Two folding blades are to be held on a drone motor. The motor's top face is the datum, z up, with a 20 mm centring head 3 mm high and M4 threads at (±11, ±11). The blades pivot at x = ±30 on M6 screws. Each blade root is 9 mm thick, has a radius of 14 mm round its pivot and folds 90° each way. With shims and springs a root needs a gap of 11.75 mm, closed above by a flat cap that the M4 screws also hold. A round bush of that height stands on each pivot. At 3,700 rpm a blade pulls outward with about 2.7 kN; both together lift 265 N and take 13 N m. The roots and their shims need a seat at least 26 mm across. A year's build uses 120.

The blades' pull of 2.7 kN each is ten times the lift, so the piece is a tension bar first. 7075-T6 is light and holds an M6 thread well, and milling from plate suits 120 a year.

The bar is 12 mm thick and 29 wide, with round ends about the pivots, and gives the shims a full seat. The M6 threads go right through it. Cap and bar share the blade's pull, so each pivot screw is held at both ends.

In the middle a block of 31.4 x 40 mm rises to 23.75 mm: the bar plus the 11.75 mm gap. It carries the cap, so the M4 screws clamp metal on metal and do not squeeze the blades. Its faces at x = ±15.7 clear the roots by 0.3 mm.

The 20 mm bore centres the piece on the motor and runs right through to save mass; 3.3 mm of wall remain to the screw holes. A 0.5 mm chamfer leads it onto the head.

CAD program (CadQuery, mm):

```python
"""Propeller hub."""

import cadquery as cq

CLEAR = {3: 3.4, 4: 4.5, 5: 5.5, 6: 6.6}  # clearance holes for metric screws
LEAD_IN = 0.5  # chamfer at bores, spigots and shaft ends
BELL_BOSS = 92
PILOT_D = 20
PROP_SCREWS = [(x, y) for x in (-11, 11) for y in (-11, 11)]
PIVOT = 30
ROOT_T = 9
SHIM_T = 0.5
YOKE_R = 4.2
DISC_GAP = 1.75
BUSH_L = ROOT_T + 2 * SHIM_T + DISC_GAP  # the pivot screw clamps the bush; the springs hold the root flat against 19 N m, and it folds at 2 N m
YOKE_W = 29
YOKE_H = 12
BLOCK_L = 31.4
BLOCK_W = 40
PROP_CAP_Z = BELL_BOSS + YOKE_H + BUSH_L


def turned(*outline):
    """A half section (radius, height) to revolve about Z."""
    return cq.Workplane("XZ").polyline(outline).close().revolve(360, (0, 0, 0), (0, 1, 0))


def block(height):
    return cq.Workplane("XY").rect(BLOCK_L, BLOCK_W).extrude(height).edges("|Z").fillet(1)


def yoke():
    return (
        cq.Workplane("XY")
        .slot2D(2 * PIVOT + YOKE_W, YOKE_W)
        .extrude(YOKE_H)
        .union(block(YOKE_H))
        .edges("|Z")
        .filter(lambda e: abs(abs(e.Center().x) - BLOCK_L / 2) < 0.01 and abs(abs(e.Center().y) - YOKE_W / 2) < 0.01)
        .fillet(YOKE_R)
    )


hub = (
    yoke()
    .union(block(PROP_CAP_Z - BELL_BOSS))
    .cut(turned((0, 0), (PILOT_D / 2 + LEAD_IN, 0), (PILOT_D / 2, LEAD_IN), (PILOT_D / 2, PROP_CAP_Z), (0, PROP_CAP_Z)))
)
hub = hub.faces("<Z").workplane(origin=(0, 0, 0)).pushPoints(PROP_SCREWS).hole(CLEAR[4])
hub = hub.faces("<Z").workplane(origin=(0, 0, 0)).pushPoints([(-PIVOT, 0), (PIVOT, 0)]).hole(6)  # M6

result = hub
```
